One long side of a robot's base, 540 mm long and 125 high, has to join end plates, lids, feet and an upright column. Take x inward from its outer face, y from mid-length and z from the underside. The column, 100 mm deep, is screwed on at y 141.5 and 218.5, z 23 and 109, and located by 6 mm pins at the same y, z 7; it brings 150 N down and 27 N m sideways. End-plate screws (M6) come at x 19, z 18 and 107. A 1.5 mm lid lies flush on top and a 4 mm floor flush below, both with M3 screws at x 36, y ±82.5 and ±247.5. M6 feet sit at x 15, y ±235, and a cable bundle 18 mm across enters at y 180, z 66. The run is 300 a year.

Nearly everything here runs the full length, so an extrusion in 6063-T6 carries it in one section: T-slots, screw ports and ledges. At 300 a year the die replaces a lot of milling.

The body is 30 mm wide and hollow, with 3 mm walls beside the void. Two slots with 8.2 mm openings at z 23 and 109 take the column's nuts. The 27 N m over their 86 mm spacing pulls 314 N on a pair of nuts. The slots can't locate the column lengthwise, so two reamed holes, 10 deep, take the pins.

Ledges 12 mm wide and 5 thick are set in by the sheets' own thickness, which keeps lid and floor flush. The ports at x 19 are extruded as 5 mm cores and tapped M6, 18 deep. The solid foot of the section gives the feet 12.5 mm of thread. A 22 mm hole passes the cables with room for a rubber bush.

The model, in CadQuery:

```python
"""Right side profile. Zero lies where the brief has it, but x runs outward here, so the body lies at negative x."""

import cadquery as cq

FOOT_D = 30
BASE_W = 490
BASE_H = 125
BASE_FRONT, BASE_REAR = -400, 140
BASE_L, BASE_MID = BASE_REAR - BASE_FRONT, (BASE_FRONT + BASE_REAR) / 2
SIDE_W, LEDGE, LEDGE_T = 30, 12, 5
SIDE_SLOTS = (23, 109)  # 8 mm T-slots
SLOT_LIP, PORT_IN, SIDE_PORTS = 2.5, 19, (18, 107)
SIDE_CABLE = (50, 66)
CABLE_WAY = 22
FOOT_X, FOOT_YS = (BASE_W - FOOT_D) / 2, (BASE_FRONT + 35, BASE_REAR - 35)
LEDGE_X = BASE_W / 2 - SIDE_W - LEDGE / 2
LEDGE_YS = [BASE_MID + k * 165 for k in (-1.5, -0.5, 0.5, 1.5)]
DECK_T = 1.5
PAN_T = 4
COLUMN_D = 100
COLUMN_SCREWS = [(y, z) for y in (11.5, COLUMN_D - 11.5) for z in SIDE_SLOTS]
COLUMN_DOWELS = [(y, 7) for y, _ in COLUMN_SCREWS[::2]]  # their pins set the column plumb and in its place along the base
PRESS = 0.02


def side_extrusion():
    """The right side's extrusion; x = 0 on its outer face."""
    def t_slot(z):
        half = [(0, -4.1), (-SLOT_LIP, -4.1), (-SLOT_LIP, -8.25), (-8.5, -8.25)]
        return [(u, z + v) for u, v in half] + [(u, z - v) for u, v in reversed(half)]
    inner, tip, deck = -SIDE_W, -SIDE_W - LEDGE, BASE_H - DECK_T
    top_slot = [(-14.5, BASE_H), (-14.5, BASE_H - 2.5), (-12.5, BASE_H - 2.5), (-12.5, BASE_H - 8),
                (-21.5, BASE_H - 8), (-21.5, BASE_H - 2.5), (-19.5, BASE_H - 2.5), (-19.5, BASE_H)]
    skin = (
        cq.Workplane("XZ")
        .polyline([(0, 0), *t_slot(SIDE_SLOTS[0]), *t_slot(SIDE_SLOTS[1]), (0, BASE_H), *top_slot,
                   (inner, BASE_H), (inner, deck), (tip, deck), (tip, deck - LEDGE_T), (inner, deck - LEDGE_T),
                   (inner, PAN_T + LEDGE_T), (tip, PAN_T + LEDGE_T), (tip, PAN_T), (inner, PAN_T), (inner, 0)])
        .close()
        .extrude(BASE_L / 2, both=True)
        .edges("|Y and >X and (>Z or <Z)")
        .fillet(2)
        # the roots of both ledges
        .edges(cq.selectors.BoxSelector((inner - 0.1, -1, PAN_T + LEDGE_T - 0.1), (inner + 0.1, 1, deck - LEDGE_T + 0.1)))
        .fillet(1)
    )
    void = (
        cq.Workplane("XZ")
        .polyline([(-3, 34.5), (-3, 97.5), (-11.5, 97.5), (-11.5, 101.5),
                   (inner + 3, 101.5), (inner + 3, 23.5), (-11.5, 23.5), (-11.5, 34.5)])
        .close()
        .extrude(BASE_L / 2, both=True)
        .edges("|Y")
        .fillet(1.5)
    )
    ports = cq.Workplane("XZ").pushPoints([(-PORT_IN, z) for z in SIDE_PORTS]).circle(5 / 2).extrude(BASE_L / 2, both=True)
    return skin.cut(void).cut(ports)


def drill(plane, level, spots, d, depth):
    """Plain, reamed or tapped holes, to be cut; threads stand at their major diameter."""
    return cq.Workplane(plane, origin=level).pushPoints(spots).circle(d / 2).extrude(depth)


ports = [(-PORT_IN, z) for z in SIDE_PORTS]
ledge = [(LEDGE_X - BASE_W / 2, y - BASE_MID) for y in LEDGE_YS]
feet = [(FOOT_X - BASE_W / 2, y - BASE_MID) for y in FOOT_YS]
dowels = [(y - BASE_MID, z) for y, z in COLUMN_DOWELS]

result = (
    side_extrusion()
    .cut(drill("XZ", (0, -BASE_L / 2, 0), ports, 6, -18))
    .cut(drill("XZ", (0, BASE_L / 2, 0), ports, 6, 18))
    .cut(drill("XY", (0, 0, BASE_H - DECK_T), ledge, 3, -LEDGE_T))
    .cut(drill("XY", (0, 0, PAN_T), ledge, 3, LEDGE_T))
    .cut(drill("XY", (0, 0, 0), feet, 6, 12.5))
    .cut(drill("YZ", (0, 0, 0), dowels, 6 - PRESS, -10))
    .cut(drill("YZ", (0, 0, 0), [(SIDE_CABLE[0] - BASE_MID, SIDE_CABLE[1])], CABLE_WAY, -SIDE_W))
)
```
